A drone's nose needs a lid that one person can open in gloves, and it must stay flush at 30 m/s, where suction is about 9 N.

Take y from the wing's trailing edge (aft positive) and z from the body's seam. The opening is 106 wide from y = -490 to -340, with R10 corners. On the centreline the body's surface is at z = 55, 59, 65 and 66 for y = -490, -466, -390 and -340; the lid continues it. A ledge runs round inside, 1.15 below the surface, 5 wide at the sides and 13 at the ends.

M3 threads lie on the centreline at y = -483.5, z = 52 and y = -346.5, z = 61, each in a 9.8 socket. Use aluminium DIN 464 M3 x 6 thumb screws with a 6 mm collar and a nylon patch; they must not fall out.

A satellite receiver with a compass, 38 x 38 x 10 and 18 g, hangs below with its top at z = 53, centred at y = -450. It must see the sky, and steel close by would upset its compass. 100 a year.

The receiver looks through the lid, so metal and carbon are out. PA12 lets the signal pass, and powder printing gives the curved skin with its bosses and ribs in one piece.

The skin is 1 mm, which leaves 0.15 mm above the ledge. A gap of 0.6 mm all round absorbs the print's tolerance over 150 mm.

A 9 mm boss at each end goes down to the thread's face, so the screw clamps solid material and doesn't bend the skin. The collar stands in a 6.4 mm counterbore, 3 mm above that face. Under the boss a shallow recess takes a push-on washer. It keeps the screw captive, and as the screw is undone it lifts the lid.

The screws hold the lid only on the centreline. With a plain skin, 9 N over 106 x 150 mm (0.00057 N/mm²) would lift its free sides by about 0.00057 x 53⁴ / (8 x 1650 / 12) = 4 mm. So five cross ribs stand under the skin, 2 mm thick and 4 mm deep, reaching 45 mm to each side, at y = -473, -444, -415, -386 and -357. Each rib with its 29 mm of skin has a second moment of area of 52 mm⁴, which brings the lift down to about 0.00057 x 29 x 53⁴ / (8 x 1650 x 52) = 0.2 mm. The ribs clear the ledge and the receiver.

Two ribs, 2 mm thick and 34 mm long, run down from the skin to z = 53. The receiver is taped to them, level although the skin above is curved.

The part in build123d (millimetres):

```python
"""Nose hatch."""

import functools
import math
from build123d import *

SHELL = 1.0
FULLNESS, DRAFT = 0.66, 2  # of the fuselage's section, where 0.55 is an ellipse; its lean at the seam
FUSELAGE = [  # y, half width, belly, back
    (-594, 4, -5.5, 2), (-592.5, 12, -11, 6.5), (-588, 23, -18, 14), (-578, 35, -26, 24), (-558, 48, -36, 36), (-518, 61, -48, 50), (-466, 70, -56, 59),
    (-390, 77, -60, 65), (-304, 80, -60, 66), (-228, 80, -59, 63), (-153, 75, -54, 55), (-90, 64, -43, 42), (-10, 41, -20, 21)]
TAIL_Y = -14  # blunt end of the body
DECK_TOP, DECK_BOTTOM = 19, -16  # of the flat tail that holds the servos
NOSE_HATCH = (-490, -340, 53, 52, 61)
HATCH_CORNER = 10
LAND = 13
GAP, WIDE_GAP = 0.3, 0.6  # seams; the wider one where two long pieces must fit
ROOT_X = 101
FLARE = [(124, -205, -140, 15.6, -174, -7.5), (111, -209, -144, 17, -172, -8.8), (ROOT_X, -214, -148, 19, -170, -10.8)]  # x, nose y, crest y and z, belly y and z
FAIRING = [FLARE[-1], (91, -223, -153, 22.5, -169, -14.5), (82, -238, -160, 27, -168, -19.5), (74, -255, -166, 32, -168, -25.5), (64, -268, -170, 39, -168, -34),
           (50, -274, -170, 45, -168, -42), (32, -275, -170, 47, -168, -45), (12, -275, -170, 47, -168, -45)]
BALL_Y = -429
BALL_Z = -90
WELL_R = 56
RECEIVER, RECEIVER_Y, RECEIVER_Z = (38, 38, 10), -450, 53  # satellite receiver and compass
THUMB_Z, RETAINER = 3, (6, 3, 0.5)  # seat of a hatch's thumb screw above its insert; the washer by which it lifts the hatch
CROSS_RIB_YS, CROSS_RIB = (-473, -444, -415, -386, -357), (90, 2, 4)  # ribs that hold the lid's free sides down against suction; their length, thickness and depth
CLEARANCE = {2: 2.4, 2.5: 2.9, 3: 3.4, 4: 4.5}


def outline(x, *spans):
    """A closed section across the span at x, from the control points (y, z) of its curves; gaps between them are straight."""
    edges = []
    for span, following in zip(spans, (*spans[1:], spans[0])):
        edges.append(Edge.make_bezier(*[(x, y, z) for y, z in span]))
        if math.dist(span[-1], following[0]) > 1e-6:
            edges.append(Edge.make_line((x, *span[-1]), (x, *following[0])))
    return Wire(edges)


def leading_edge(nose, z, crest, top, belly, bottom):
    """The two curves of an aerofoil's nose: from the belly to the nose, and on to the crest."""
    return ([(belly, bottom), (nose + 0.3 * (belly - nose), bottom), (nose, z + 0.6 * (bottom - z)), (nose, z)],
            [(nose, z), (nose, z + 0.55 * (top - z)), (nose + 0.35 * (crest - nose), top), (crest, top)])


def run_out(y0, z0, y1, z1, share):
    """The curve from an aerofoil's thickest place toward its tail, as far as that share of it."""
    points, kept = [(y0, z0), (y0 + 0.35 * (y1 - y0), z0), (y0 + 0.7 * (y1 - y0), z1 + 0.35 * (z0 - z1)), (y1, z1)], []
    while points:
        kept.append(points[0])
        points = [tuple(u + share * (v - u) for u, v in zip(a, b)) for a, b in zip(points, points[1:])]
    return kept


def aerofoil(x, nose, crest, top, belly, bottom, tail, wall=0, nose_z=0, share=1):
    """tail: its y, and the heights of its upper and lower edge."""
    top, bottom = top - wall, bottom + wall
    return outline(x, *leading_edge(nose + 1.7 * wall, nose_z, crest, top, belly, bottom),
                   run_out(crest, top, tail[0], tail[1] - wall, share), run_out(belly, bottom, tail[0], tail[2] + wall, share)[::-1])


def lofted(wires, ruled=False):
    return Solid.make_loft(list(wires), ruled)


def slopes(rows):
    """How fast each of a row's sizes changes with its first one."""
    return [[(v - u) / (b[0] - a[0]) for u, v in zip(a, b)] for a, b in zip([rows[0], *rows], [*rows[1:], rows[-1]])]


@functools.cache
def fuselage(wall=0):
    wires = []
    for (y, half, belly, back), rates in zip(FUSELAGE, slopes(FUSELAGE)):
        lean = math.atan((rates[1] + rates[3]) / 2)
        y, inset = y + wall * math.sin(lean), wall * math.cos(lean)
        halves = []
        for side, high in ((1, back - inset), (-1, belly + inset)):
            wide = side * (half - inset)
            shoulder = wide - FULLNESS * high * math.tan(math.radians(DRAFT))
            corners = [(wide, 0), (shoulder, FULLNESS * high), (FULLNESS * wide, high), (-FULLNESS * wide, high), (-shoulder, FULLNESS * high), (-wide, 0)]
            halves.append(Edge.make_bspline([(x, y, z) for x, z in corners], [0, 0, 0, 0, 0.5, 0.5, 1, 1, 1, 1], 3))
        wires.append(Wire(halves))
    return lofted(wires)


@functools.cache
def wing_fairing(wall=0):
    """The blend from the fuselage to the left wing's root; at the rear it is the flat tail."""
    wires = []
    for (x, nose, crest, top, belly, bottom), rates in zip(FAIRING, slopes([FLARE[-2], *FAIRING])[1:]):
        nose, top, bottom = (v + way * wall * math.hypot(1, rates[k]) for v, way, k in ((nose, 1, 1), (top, -1, 3), (bottom, 1, 5)))
        wires.append(aerofoil(x, nose, crest, top, belly, bottom, (TAIL_Y + 2, DECK_TOP - wall, DECK_BOTTOM + wall)))
    return lofted(wires)


CUT, KEEP = Mode.SUBTRACT, Mode.INTERSECT
UP = (0, 0, 1)
HANGING = (Align.CENTER, Align.CENTER, Align.MAX)


def seat(point, facing):
    """A place on a face that looks that way: screws, inserts and holes go in against it."""
    return Plane(point, z_dir=facing).location


def raised(seats, by):
    return [place * Pos(0, 0, by) for place in seats]


def around(middle, size):
    return middle - size / 2, middle + size / 2


def block(x, y, z, mode=Mode.ADD):
    """A box between two values on each axis."""
    with Locations(tuple(sum(pair) / 2 for pair in (x, y, z))):
        Box(*(abs(b - a) for a, b in (x, y, z)), mode=mode)


def pins(seats, d, depth, mode=Mode.ADD):
    """Round bosses or flat-bottomed holes, from each seat inward."""
    with Locations(*seats):
        Cylinder(d / 2, depth, align=HANGING, mode=mode)


def hatch_seats(hatch):
    return [seat((0, y, z), UP) for y, z in zip((hatch[0] + LAND / 2, hatch[1] - LAND / 2), hatch[3:])]


@functools.cache
def hull(wall=0):
    with BuildPart() as body:
        add(fuselage(wall))
        add([wing_fairing(wall), wing_fairing(wall).mirror(Plane.YZ)])
        with Locations((0, BALL_Y, BALL_Z)):
            Sphere(WELL_R + wall, rotation=(0, 0, 50), mode=CUT)
    return body.part


def hatch_plan(hatch, sides=0.0, ends=None):
    """A hatch's outline from above, grown at its sides and ends."""
    with BuildSketch() as plan:
        with Locations((0, (hatch[0] + hatch[1]) / 2)):
            RectangleRounded(2 * (hatch[2] + sides), hatch[1] - hatch[0] + 2 * (ends or sides), HATCH_CORNER + sides)
    return plan.sketch


hatch = NOSE_HATCH

with BuildPart() as cross_ribs:
    for y in CROSS_RIB_YS:
        block(around(0, CROSS_RIB[0]), around(y, CROSS_RIB[1]), (0, 99))
    add(Pos(0, 0, -CROSS_RIB[2]) * hull(SHELL), mode=CUT)  # their lower edges follow the skin
with BuildPart() as room:
    add(hull(SHELL))
    add(cross_ribs.part, mode=CUT)
    pins(raised(hatch_seats(hatch), 14), 9, 14, CUT)
    if hatch is NOSE_HATCH:
        for x in (-12, 12):  # ribs for the satellite receiver
            block(around(x, 2), around(RECEIVER_Y, RECEIVER[1] - 4), (RECEIVER_Z, 99), CUT)
with BuildPart() as cover:
    extrude(hatch_plan(hatch, -WIDE_GAP), amount=99)
    add(hull(), mode=KEEP)
    add(room.part, mode=CUT)
    with Locations(*raised(hatch_seats(hatch), 14)):
        CounterBoreHole(CLEARANCE[3] / 2, 3.2, 14 - THUMB_Z, 15)
    pins(raised(hatch_seats(hatch), RETAINER[2] + GAP), RETAINER[0] + 2 * GAP, 1, CUT)

result = cover.part
```
